A laser hood slides along a table and leaves a slot beside the deck. Design the piece that roofs this slot from inside, so that stray light meets metal before it reaches the rubber seal.

Measure lengths from the hood's front end and heights from the deck's top. The hood's posts have inner faces 35 mm outside the deck's edge. They stand at 20, 990 and 1,920 mm, and accept M5 screws at any height. Screw heads on the deck stand 3.3 mm high, and the piece travels over them with the hood. We want at least 40 mm of overlap over the deck. Another strip, across the rear, rests on this one at height 9. At the front, stay behind 3 mm, where the doors close; the frames of the shut doors reach in to 40 mm, from height 13 up and 8 mm clear of the posts' inner faces. At the rear, stop before 1,956. Spatter falls on it. 100 a year.

The piece must reach 35 mm across the slot and 40 over the deck, and hang free between posts up to 970 mm apart without touching the screw heads. Sag decides its section. A flat 80 x 3 mm strip would drop nearly 6 mm under its own weight. An angle with a 20 mm upright leg drops about 0.2 mm.

So it is sawn from 6063 angle, 80 x 20 x 3 mm and 1,952 mm long. The long leg lies 6 mm above the deck, which leaves 2.7 mm over the screw heads, and reaches 45 mm past the deck's edge. Its top is at height 9, where the rear strip rests.

The short leg stands against the posts and has three 5.5 mm holes, 13 mm above the piece's underside, at 20, 990 and 1,920. The front screw needs a button head, 2.75 mm high, which clears the shut door's frame by 2 mm; a 5 mm cap head would touch it. Aluminium spreads the heat of a brief reflection. Dark paint keeps light from bouncing on through the gap.

The part in build123d (millimetres):

```python
"""Near side lap. Screwed to the posts, it roofs the slot between the hood and the deck, and reaches 45 over the deck.

x runs from the hood's front end, y from the posts' inner faces; z = 0 is the piece's underside, 6 above the deck's top.
"""

import math
from typing import NamedTuple
from build123d import *

TAP_DRILL = {2.5: 2.05, 3: 2.5, 4: 3.3, 5: 4.2, 6: 5, 8: 6.8, 10: 8.5, 12: 11, 22: 21}
CLEAR = {2.5: 2.9, 3: 3.4, 4: 4.5, 5: 5.5, 6: 6.6, 8: 9, 10: 11}
DRILL_POINT = 118
Y = Vector(0, 1, 0)
FLOOR_NOSE = 17  # table and decks reach so far forward, over the turned-in foot of the shut doors
HOOD_SHUT = -20
HOOD_L = 1980
BAR = 40
SLOT_W = 8.2
LAP_T = 3
SIDE_LAP = (80, 20)
LAP_SCREW_H = 13


class Bore(NamedTuple):
    """A drilled hole from the point at, along a direction. tap: the thread's length; end: "through", "point" or "flat"."""

    at: Vector
    along: Vector
    d: float
    depth: float
    tap: float = 0
    end: str = "through"
    ream: bool = False
    sink: float = 0


def clear(places, along, d, depth):
    return [Bore(Vector(p), along, CLEAR[d], depth) for p in places]


def revolved(rows):
    """A solid of revolution about z, from rows of (radius, z)."""
    return Solid.revolve(Face(Wire.make_polygon([(r, 0, z) for r, z in rows])), 360, Axis.Z)


def drill(holes):
    """Cuts these holes into the piece that is being built."""
    cuts = []
    for h in holes:
        r = (TAP_DRILL[h.d] if h.tap and h.tap < h.depth else h.d) / 2
        rows = [(0, 0), (h.sink / 2, 0), (h.d / 2, (h.sink - h.d) / 2)] if h.sink else [(0, 0), (h.d / 2, 0)]
        rows += [(h.d / 2, h.tap), (r, h.tap)] * (r < h.d / 2) + [(r, h.depth)]
        rows += [(0, h.depth + (h.end == "point") * r / math.tan(math.radians(DRILL_POINT / 2)))]
        cuts.append(revolved(rows).moved(Plane(h.at, z_dir=h.along).location))
    add(cuts, mode=Mode.SUBTRACT)


def rounded(rows, close=True):
    """The edges of an outline through rows of (x, y), whose corners with a third number are rounded by it."""
    path = []
    for k, row in enumerate(rows):
        here = Vector(*row[:2])
        if len(row) > 2:
            a, b = ((Vector(*side[:2]) - here).normalized() for side in (rows[k - 1], rows[(k + 1) % len(rows)]))
            half = math.radians(a.get_angle(b)) / 2
            path.append([here + a * row[2] / math.tan(half), here + (a + b).normalized() * row[2] * (1 / math.sin(half) - 1), here + b * row[2] / math.tan(half)])
        else:
            path.append([here])
    arcs = [Edge.make_three_point_arc(*p) for p in path if len(p) > 1]
    return arcs + [Edge.make_line(p[-1], q[0]) for p, q in zip(path, path[1:] + path[:close]) if (p[-1] - q[0]).length > 1e-6]


def prism(rows, plane, depth, mode=Mode.ADD):
    """Extrudes an outline from a plane, along the plane's normal."""
    extrude(plane.from_local_coords(Face(Wire(rounded(rows)))), depth, plane.z_dir, mode=mode)


def grid(xs, ys, z=0.0):
    return [Vector(x, y, z) for x in xs for y in ys]


LAP_X = (-HOOD_SHUT - FLOOR_NOSE, HOOD_L - BAR / 2 - SLOT_W / 2 - 1)  # along the hood, from the floor's front edge to the back panel's gasket
LAP_SCREWS_X = (BAR / 2, HOOD_L / 2, HOOD_L - 1.5 * BAR)


def side_lap_span(side):
    return sorted(-side * x for x in LAP_X)


def side_lap_holes(side):
    return clear(grid([-side * x for x in LAP_SCREWS_X], [0], LAP_SCREW_H), Y, 5, LAP_T)


side = -1
size = SIDE_LAP
span = side_lap_span(side)
holes = side_lap_holes(side)

reach, high = size
with BuildPart() as bar:
    prism([(0, 0), (reach, 0), (reach, LAP_T), (LAP_T, LAP_T), (LAP_T, high), (0, high)], Plane.YZ.offset(span[0]), span[1] - span[0])
    drill(holes)

result = bar.part
```
